- Closes one side of a robot's lower arm, over the elbow's belt drive.
- Datum: the arm's mid-plane and the elbow axis square to it. Positions are backward, then up, in mm.
- Seat: a milled face 87 mm from the mid-plane, with a 1 mm seal on it.
- Eight M4 threads: -32, 55; 32, 55; -55, -47; 65, -52; -23, -131; 74, -135; -18, -182; 68, -178.
- Belt drive: pulleys of 51 mm at 0, 0 and 42 mm at 26, -165, ending up to 105.5 mm from the mid-plane.
- The casting's skin swells to 120 mm from the mid-plane. Nothing may stand out over that line, as the arm folds into a recess of the neighbouring link.
- Leather dust, knocks, white paint.
- Quantity: 40 a year.

The outside has no freedom: it carries on the casting's skin, so the folding arm still fits its recess. With a 2.5 mm wall the inside lies 117.5 mm from the mid-plane at the elbow, 12 mm clear of the pulley's end.

A doubly curved shell with eight inner columns would need a costly mould. At 40 a year, printing from PA12 powder is the cheaper way, and the paint hides the grain.

Each column is 17 mm across and stands on the seal, so the screws press through solid nylon. They clamp 4 mm of it at the bottom of 8 mm wells, and their heads stay below the skin.

Five of the wells lie so near the edge that they graze the curved skin and would leave slivers there. These wells open to the side, over a blunt lip 6 to 15 mm above the seal.

The model, in build123d:

```python
"""Arm belt cover. The origin lies in the arm's mid-plane on the shoulder axis, 350 mm below the elbow axis; X points out through the cover, Y backward, Z up."""

import math
from bisect import bisect
from collections import namedtuple
from functools import cache
from itertools import accumulate
from build123d import *

SHOULDER_Z = 399
LOWER_L = 350
ELBOW_OFFSET = 42
FOREARM_L = 351
DRAFT = math.tan(math.radians(1.5))
COVER_WALL = 2.5
COVER_GRIP = 4
GASKET_T = 1
UPWARD = Plane((0, 0, 0), (0, 0, 1), (0, 1, 0))
FORWARD = Plane((0, 0, 0), (0, -1, 0), (0, 0, 1))
FORWARD_ON_EDGE = Plane((0, 0, 0), (0, -1, 0), (-1, 0, 0))
Skin = namedtuple("Skin", "at rows start end")
SKINS = {  # rows: along, across from and to, along the pull from and to, fullness
    "swing": Skin(UPWARD, [(217, -123, 123, -123, 123, 2), (232, -125, 125, -121, 121, 2.05), (262, -127, 127, -103, 103, 2.5),
                           (300, -129, 129, -90, 90, 3.4), (350, -130, 130, -87, 87, 5), (486, -132, 132, -87, 87, 6)], None, (87, "barrel")),
    "lower arm": Skin(UPWARD, [(20, -53, 53, -48, 58, 4), (65, -54, 54, -37, 65, 4), (102, -55, 55, -31, 72, 4), (114, -57, 57, -30, 74, 4.2),
                               (130, -68, 68, -29, 77, 4.6), (148, -90, 90, -28, 80, 5.2), (166, -108, 108, -28, 82, 5.8), (195, -118, 118, -28, 84, 6),
                               (240, -120, 120, -37, 83, 6), (300, -120, 120, -63, 75, 6), (420, -120, 120, -70, 70, 6)], None, (70, "barrel")),
    "housing": Skin(FORWARD_ON_EDGE, [(-86, -41, 92, -52, 52, 3.2), (-50, -45, 96, -56, 56, 3.3), (-10, -46, 97, -58, 58, 3.3), (35, -45, 96, -57, 57, 3),
                                      (58, -37, 95, -55, 55, 2.4), (79, -16, 94, -53, 53, 2.05), (93, -10, 94, -52, 52, 2)], (14, "dome"), None),
    "forearm": Skin(FORWARD, [(85, -51, 51, -51, 51, 2), (110, -49, 49, -49, 49, 2), (155, -43, 43, -45, 45, 2.3), (176, -43, 43, -45, 45, 3),
                              (200, -54, 54, -46, 46, 4), (225, -58, 58, -46, 46, 5), (397, -58, 58, -46, 46, 5)], None, (46, "barrel")),
}
HUB_X = 57
BARREL_X = 68
TILT_X = 31


def right(x, y=0, z=0):
    return Plane((x, y, z), (0, 1, 0), (1, 0, 0))


def rear(y, z=0, x=0):
    return Plane((x, y, z), (-1, 0, 0), (0, 1, 0))


def at_angles(pcd, angles):
    return [(pcd / 2 * math.cos(math.radians(a)), pcd / 2 * math.sin(math.radians(a))) for a in angles]


def ring(pcd, count, start=90):
    return at_angles(pcd, [start + 360 * k / count for k in range(count)])


def mirrored(half):
    return [*half, *[(-u, v) for u, v in reversed(half)]]


def grown(box, by):
    return box[0] - by, box[1] + by, box[2] - by, box[3] + by


Bearing = namedtuple("Bearing", "name bore d width shoulder grams")
Fork = namedtuple("Fork", "skin y z seat seam inside half bearing bore flange_t bolts screw cover_bolts cover_screw")
FORKS = {2: Fork("swing", 0, SHOULDER_Z, 77, 104, 45, HUB_X, Bearing("6816", 80, 100, 10, 95, 160), 64, 6, ring(116, 6), 5, mirrored([(45, 65), (74, -33), (62, -153)]), 4),
         3: Fork("lower arm", 0, LOWER_L, 81, 87, 41, BARREL_X, Bearing("6812", 60, 78, 10, 74, 105), 48, 5, ring(92, 4, 45), 4,
                 [(-32, 55), (32, 55), (-55, -47), (65, -52), (-23, -131), (74, -135), (-18, -182), (68, -178)], 4),
         5: Fork("forearm", -FOREARM_L, 0, 39, 46, 22, TILT_X, Bearing("6707", 35, 44, 5, 41, 15), 27, 3, ring(55, 4, 45), 3,
                 [(-34, 20), (-34, -20), (51, 36), (51, -36), (148, 32), (148, -32)], 3)}
SWING_LEDGE = 234
HOUSING_BACK = 60
HOUSING_BOLTS = mirrored([(38, 35), (38, -68)])


def section(x, y0, y1, z0, z1, n, slope):
    """A superellipse across X: n = 2 is an ellipse, 6 nearly square. Full ones lean in from z = 0 by slope, the draft."""
    y, half, edges = (y0 + y1) / 2, (y1 - y0) / 2, []
    for high in (z1, z0):
        lean = min(slope * abs(high) * min(max(n - 2, 0.1), 1), 0.6 * half)
        turns = [k * math.pi / 400 for k in range(401)]
        rise = [abs(math.sin(t)) ** (2 / n) if 0 < k < 400 else 0 for k, t in enumerate(turns)]
        fine = [Vector(x, y + (half - lean * r) * math.copysign(abs(math.cos(t)) ** (2 / n), math.cos(t)), high * r) for t, r in zip(turns, rise)]
        run = [0, *accumulate((b - a).length for a, b in zip(fine, fine[1:]))]
        spots = [(bisect(run, s := run[-1] * k / 12) - 1, s) for k in range(1, 12)]
        points = [fine[0], *(fine[i] + (fine[i + 1] - fine[i]) * ((s - run[i]) / (run[i + 1] - run[i])) for i, s in spots), fine[-1]]
        ways = [Vector(0, -lean, way * high).normalized() * (run[-1] / 12) for way in (1, -1)]
        edges.append(Edge.make_spline(points, ways, parameters=list(range(13)), scale=False))
    return Wire(edges)


def closing(row, depth, how):
    """Rows that close an end over depth, as a dome or as a barrel about the row's width."""
    x, y0, y1, z0, z1, n = row
    y, out = (y0 + y1) / 2, []
    for f in (0.12, 0.2, 0.3, 0.4, 0.5, 0.6, 0.7, 0.8, 0.87, 0.93, 0.97, 0.99, 1):
        across = f if how == "dome" else 1
        out.append((x + depth * (1 - math.sqrt(1 - f * f)), y + (y0 - y) * across, y + (y1 - y) * across, z0 * f, z1 * f, n))
    return out


def even(rows):
    """Rows at even steps, on curves that pass through the given ones and never overshoot them."""
    steps = [math.hypot(b[0] - a[0], max(abs(v - u) for u, v in zip(a[1:5], b[1:5]))) for a, b in zip(rows, rows[1:])]
    rates = [[(v - u) / h for u, v in zip(a, b)] for a, b, h in zip(rows, rows[1:], steps)]
    slopes = [rates[0], *([2 * p * q / (p + q) if p * q > 0 else 0 for p, q in zip(a, b)] for a, b in zip(rates, rates[1:])), rates[-1]]
    out, count = [], min(max(round(sum(steps) / 15), 20), 40)
    for i in range(count):
        s, k = i * sum(steps) / (count - 1), 0
        while k < len(steps) - 1 and s > steps[k]:
            s, k = s - steps[k], k + 1
        t, h = s / steps[k], steps[k]
        out.append([(1 + 2 * t) * (1 - t) ** 2 * a + t * (1 - t) ** 2 * h * p + t * t * (3 - 2 * t) * b + t * t * (t - 1) * h * q
                    for a, b, p, q in zip(rows[k], rows[k + 1], slopes[k], slopes[k + 1])])
    return out


@cache
def skin(name, wall=0):
    """A link's smooth outer body, or with wall the room inside it."""
    at, rows, start, end = SKINS[name]
    beside = lambda rs: [(rs[max(k - 1, 0)], rs[min(k + 1, len(rs) - 1)]) for k in range(len(rs))]
    rows = [(r[0], *(r[i] + wall * math.hypot(1, (b[i] - a[i]) / (b[0] - a[0])) * (1 if i % 2 else -1) for i in range(1, 5)), r[5])
            for r, (a, b) in zip(rows, beside(rows))]
    for way, how in ((1, start), (-1, end)):
        first, *rest = rows[::way]
        first = (first[0] + way * wall, *first[1:])
        rows = ((closing(first, way * (how[0] - wall), how[1]) if how else [first]) + rest)[::way]
    rows = even(rows)
    steep = [min(math.hypot(1, max(abs(b[1] - a[1]), abs(b[2] - a[2])) / (b[0] - a[0])), 4) for a, b in beside(rows)]
    return Solid.make_loft([at * section(*r, DRAFT * s) for r, s in zip(rows, steep)])


def rod(plane, d, z0, z1, points=((0, 0),)):
    """Cylinders square to the plane, one at each point."""
    return [Solid.make_cylinder(d / 2, z1 - z0, Plane(plane.from_local_coords((u, v, z0)), plane.x_dir, plane.z_dir)) for u, v in points]


def oblong(plane, box, r=0):
    """The face of box = (u0, u1, v0, v1) on the plane, with corners of radius r."""
    u0, u1, v0, v1 = box
    with BuildSketch(plane) as outline:
        with Locations(((u0 + u1) / 2, (v0 + v1) / 2)):
            RectangleRounded(u1 - u0, v1 - v0, r) if r else Rectangle(u1 - u0, v1 - v0)
    return outline.sketch.face()


def block(plane, box, z0, z1, r=0):
    return Solid.extrude(oblong(plane.offset(z0), box, r), plane.z_dir * (z1 - z0))


CLEARANCE = {2.5: 2.9, 3: 3.4, 4: 4.5, 5: 5.5, 6: 6.6, 8: 9, 12: 13.5}
HEAD = {2.5: 4.5, 3: 5.5, 4: 7, 5: 8.5, 6: 10, 8: 13, 12: 18}
Seam = namedtuple("Seam", "skin plane box bolts screw column")
WELL_MOUTHS = {"swing": {0: (55, 6), 5: (125, 6)}, "arm": {0: (120, 6), 1: (60, 6), 2: (190, 6), 3: (5, 8), 4: (195, 15)}}
WRIST_LAND = 1  # the wrist's covers meet their seam at a flat angle, so their rim ends in an upright land


def fork_seam(n, box, column):
    f = FORKS[n]
    return Seam(f.skin, right(f.seam, f.y, f.z), box, f.cover_bolts, f.cover_screw, column)


SEAMS = {"swing": fork_seam(2, (-120, 120, SWING_LEDGE + 0.5 - SHOULDER_Z, 100), 16), "arm": fork_seam(3, (-100, 100, -230, 90), 17),
         "wrist": fork_seam(5, (-60, 180, -60, 60), 14.5), "elbow": Seam("housing", rear(HOUSING_BACK, ELBOW_OFFSET), (-70, 70, -100, 70), HOUSING_BOLTS, 4, 16)}
BELT_PANEL, BELT_PANEL_X = (-18, 128, -18, 18), 64  # raised over the wrist's belt


def belt_panel(wall):
    levels = ((FORKS[5].seam + 4, 6 - wall), (BELT_PANEL_X - wall, -0.6 * wall))
    return Solid.make_loft([oblong(right(x, -FOREARM_L), grown(BELT_PANEL, g), BELT_PANEL[3] - 1 + g).outer_wire() for x, g in levels], ruled=True)


@cache
def cover(name, raised=False):
    s = SEAMS[name]
    plane, well = s.plane.offset(GASKET_T), HEAD[s.screw] + 1
    with BuildPart() as room:
        add([skin(s.skin, COVER_WALL), *[belt_panel(COVER_WALL)] * raised])
        add(block(plane, grown(s.box, -COVER_WALL), -1, 60), mode=Mode.INTERSECT)
        add(rod(plane, s.column, -2, 61, s.bolts), mode=Mode.SUBTRACT)
    with BuildPart() as part:
        add([skin(s.skin), *[belt_panel(0)] * raised])
        add(block(plane, s.box, 0, 60), mode=Mode.INTERSECT)
        add(room.part, mode=Mode.SUBTRACT)
        add(rod(plane, CLEARANCE[s.screw], -1, 60, s.bolts), mode=Mode.SUBTRACT)
        add(rod(plane, well, COVER_GRIP, 60, s.bolts), mode=Mode.SUBTRACT)
        for k, (way, lip) in WELL_MOUTHS.get(name, {}).items():
            add(block(Plane(plane.location * Pos(*s.bolts[k]) * Rot(0, 0, way)), (0, s.column, -well / 2, well / 2), lip, 60), mode=Mode.SUBTRACT)
        if name == "wrist":
            extrude((skin(s.skin) & oblong(plane.offset(WRIST_LAND), s.box)).face(), 30, both=True, mode=Mode.INTERSECT)
    return part.part


result = cover('arm')
```
